Inside a bench cabinet this guard keeps fingers off 230 V terminals while the switches stay in use; its datum is the point on the cabinet floor midway between two pillars at (−41, −73) and (41, 73), which are 150 mm high with M5 threads on top. A main switch and breaker reach up to a step at 149 mm, from which a nose of 54 × 45 mm, centred at (−17, −3), rises to 165 mm. A warm power supply, 40 mm wide and 115 mm high, covers x 14 to 54 and y −103 to 21, and its low-voltage terminals, at y −95, must stay outside; its 35 × 7.5 mm rail leaves towards +x at y −41. The terminals should be visible for inspection, and 100 guards are needed a year.

The guard must insulate, resist fire and let a technician see the terminals. Clear flame-retardant polycarbonate, 2 mm thick, does all three. It is routed flat, as a laser would char its edges, and bent hot over a form into an open box of 114 × 178 × 152 mm. A 2 mm cutter passes the narrowest slots, and the 1 mm radii that it leaves in the window's corners still clear the nose.

The roof rests on the pillars, 1 mm above the devices' step, and the walls reach the floor. A 55 × 46 mm window lets the nose through with 0.5 mm round it, so the toggles are worked from outside.

The front wall stands at y −89. It is notched 44 mm wide and 116 mm high over the power supply, whose low-voltage end thus stays outside. A 37 × 8.5 mm notch clears the rail.

Slots low in one wall let air in, and slots in the roof over the supply let it out. They are 3 mm wide, too narrow for a finger.

The model, in CadQuery:

```python
"""Mains shroud. Upside down: z = 0 is the top of its roof, 152 above the cabinet floor, and y runs against the brief's.
DIN_RAIL_AT, MAINS_RAIL.at, SHROUD_AT and SHROUD_PILLARS count from the cabinet's middle; the brief's datum lies at SHROUD_AT.
The power supply's 24 V terminals stay outside it."""

import math
import cadquery as cq

CLEAR = {3: 3.4, 4: 4.5, 5: 5.5, 6: 6.6, 8: 9, 10: 11, 12: 13.5, 16: 18}
DIN_RAIL_AT = (130, 20)


class MAINS_RAIL:  # on pillars, so that main switch and breaker are worked with the shroud on
    long, at, pitch, up = 60, (-36, 58), 40, 90


SHROUD_WINDOW = (55, 46)  # DIN 43880, three modules
SHROUD, SHROUD_AT, SHROUD_T, SHROUD_PILLARS = (114, 178, 152), (-19, 61), 2, [(-60, -12), (22, 134)]  # over all that carries 230 V


def folded(w, h, deep, t, relief=1.5):
    """A sheet on z = 0, w by h outside, with flanges bent up at an inner radius of one thickness on all four sides."""
    flat_w, flat_h = w - 4 * t, h - 4 * t
    sheet = cq.Workplane("XY").rect(flat_w, flat_h).extrude(t)
    c = math.sqrt(0.5)
    for angle in (0, 90, 180, 270):
        out, long = (flat_w / 2, flat_h) if angle % 180 == 0 else (flat_h / 2, flat_w)
        long -= 2 * relief
        flange = (
            cq.Workplane("XZ")
            .moveTo(out, 0)
            .threePointArc((out + 2 * t * c, 2 * t * (1 - c)), (out + 2 * t, 2 * t))
            .lineTo(out + 2 * t, deep)
            .lineTo(out + t, deep)
            .lineTo(out + t, 2 * t)
            .threePointArc((out + t * c, 2 * t - t * c), (out, t))
            .close()
            .extrude(long / 2, both=True)
            .rotate((0, 0, 0), (0, 0, 1), angle)
        )
        sheet = sheet.union(flange)
    return sheet


w, h, deep = SHROUD
pillar_holes = (
    cq.Workplane("XY")
    .pushPoints([(x - SHROUD_AT[0], SHROUD_AT[1] - y) for x, y in SHROUD_PILLARS])
    .circle(CLEAR[5] / 2)
    .extrude(SHROUD_T)
)
window = (
    cq.Workplane("XY")
    .center(MAINS_RAIL.at[0] - SHROUD_AT[0], SHROUD_AT[1] - MAINS_RAIL.at[1])
    .rect(*SHROUD_WINDOW)
    .extrude(SHROUD_T)
)
# vents
roof_vents = cq.Workplane("XY").pushPoints([(33, y) for y in range(-59, 76, 7)]).rect(30, 3).extrude(SHROUD_T)
side_vents = (
    cq.Workplane("YZ")
    .workplane(offset=-w / 2)
    .pushPoints([(y, deep - 35) for y in range(-60, 61, 10)])
    .rect(3, 40)
    .extrude(w / 4)
)
# over the top-hat rail
rail_notch = (
    cq.Workplane("YZ")
    .workplane(offset=w / 4)
    .center(SHROUD_AT[1] - DIN_RAIL_AT[1], deep)
    .rect(37, 17)
    .extrude(w / 4)
)
# over the power supply
supply_notch = (
    cq.Workplane("XZ")
    .workplane(offset=-h / 2)
    .center(w / 2, deep)
    .rect(88, 232)
    .extrude(2 * SHROUD_T)
)

shroud = (
    folded(w, h, deep, SHROUD_T, relief=0.5)
    .cut(pillar_holes)
    .cut(window)
    .cut(roof_vents)
    .cut(side_vents)
    .cut(rail_notch)
    .cut(supply_notch)
)

result = shroud
```
